A robot's tray slides in between two upright faces with about 1 mm to spare, and that gap at its rear must be filled before the screws are tightened, or they would bend the tray's end tab. The tab is 136 mm wide and 28 mm high from the tray's underside, with a bend of 5 mm outer radius at its foot. Close inside it the tray's own flange rises to 35 mm. Three M5 screws cross the gap 21 mm up, at −60, 0 and 60 mm from the middle. The real gap runs from 0.5 to 1.5 mm, and a fitter closes it by hand. Food and cleaning water reach it. At four to a robot, 8,000 are used a year.

The filler has to be changed easily, because the gap is only known once the tray is in. So the three holes are slots, 5.5 mm wide and open at the bottom: the shim drops in from above, and it can be exchanged with the screws merely slackened. Its top edge lies 7 mm below the flange's, where fingers can't grip it, so a thin strip pushes it home, and from below lifts it out again.

It covers the flat of the tab, 136 mm wide, from 5 mm above the tray's underside, where the bend ends, up to 28 mm. Above the slots 4.25 mm remains to hold it together.

Stainless 304 stands the cleaning water without a coat, which would add to the thickness that matters here. The normal one is 1 mm; the same outline is also cut from 0.5 and 1.5 mm sheet. These three alone don't fill every gap: one of 0.95 mm takes only the 0.5 mm shim, and nearly 0.5 mm can stay open. Pulled so far, the tab, 2.5 mm of aluminium 5052-H32 with a lever of about 18 mm, would see 3 × 70,000 × 2.5 × 0.5 / (2 × 18²) = 405 MPa if its foot held rigid, and it yields at about 190. So the outline must be cut from 0.2 mm sheet too, and one or two of these added until less than 0.2 mm is left; that is at most 162 MPa, and the tab springs back.

The model, in CadQuery:

```python
"""Tray shim. Drawn flat; it drops over a tray's three rear screws."""

import cadquery as cq

CLEAR = {3: 3.4, 4: 4.5, 5: 5.5, 6: 6.6}  # clearance holes by thread
SHIM_T = 1  # a tray slides in with this play, which is then filled at the rear; this is the normal shim
TRAY_SCREW_XS, TRAY_SCREW_Z = (-60, 0, 60), 21  # from the tray's middle, and from its underside
CARRIER_T, TAB_HALF, TAB_TOP = 2.5, 68, 28

shim = (
    cq.Workplane("XY", origin=(0, 2 * CARRIER_T, 0))
    .box(2 * TAB_HALF, TAB_TOP - 2 * CARRIER_T, SHIM_T, centered=(True, False, False))
    .edges("|Z and <Y")
    .fillet(2)
    .edges("|Z and >Y")
    .fillet(6)
)

slots = (
    cq.Workplane("XY")
    .pushPoints([(x, 0) for x in TRAY_SCREW_XS])
    .rect(CLEAR[5], 2 * TRAY_SCREW_Z + CLEAR[5])
    .extrude(SHIM_T)
    .edges("|Z")
    .fillet(2)
)

result = shim.cut(slots)
```
